Each wing of a small target aircraft is pinned at its rear spar to a 12 mm steel cross tube in the body. The M8 pin runs fore and aft, 47 mm below the tube's axis. A steel strap from the wing, 22 mm wide and 3 mm thick, comes up against the joint from behind; its front face is 1.5 mm aft of the tube's axis. In the hardest pull-out the strap draws the pin outboard with 1.1 kN and upward with 350 N. Design the piece between tube and pin: 9,600 a year, for a welded and painted frame that stands out in salt air.

The outboard pull bends the piece sideways in its own plane, most of all where it is welded to the tube. That calls for width rather than thickness. A plate 26 mm wide and 3 mm thick has a section modulus of 338 mm³; 1.1 kN acting 41 mm below the weld gives 134 MPa, against a yield of 355 for S355.

The 3 mm thickness puts the plate exactly under the tube's axis while its rear face meets the strap, so the pull acts only 3 mm behind the weld's middle. The top edge is straight and touches the tube's underside.

The lower end is a half circle about the 9 mm pin hole, which leaves 8.5 mm of metal all round. The strap lies flat behind the plate, so it can come in at the wing's angle whatever the outline. At this number a die blanks outline and hole together, so the hole is always the same distance from the edge.

The model, in OpenSCAD:

```openscad
// Rear wing lug.

$fn = 96;

CLEAR_8 = 9;  // clearance hole
DECK_Z = 1302;
TRUSS_D = 12;
LUG_T = 3;
ROOT_BOLT_X = 150;
DIHEDRAL = 6;
WING_ORIGIN = [0, 815, 1255];  // where the leading edges would meet
REAR_SPAR = [350, -16, 24, 24];  // chord station, height, width, depth

TAB_Z = DECK_Z - TRUSS_D / 2;  // the cross tube's underside

ROOT_STATION = ROOT_BOLT_X / cos(DIHEDRAL);
ROOT_BOLT_Z = WING_ORIGIN.z + ROOT_STATION * sin(DIHEDRAL) + REAR_SPAR[1] * cos(DIHEDRAL);

// A round-nosed plate about its bolt hole. Its straight edge is reach up from the hole.
module lug(width, reach, hole_d) {
    linear_extrude(LUG_T)
        difference() {
            union() {
                circle(d = width);
                translate([-width / 2, 0]) square([width, reach]);
            }
            circle(d = hole_d);
        }
}

lug(26, TAB_Z - ROOT_BOLT_Z, CLEAR_8);
```
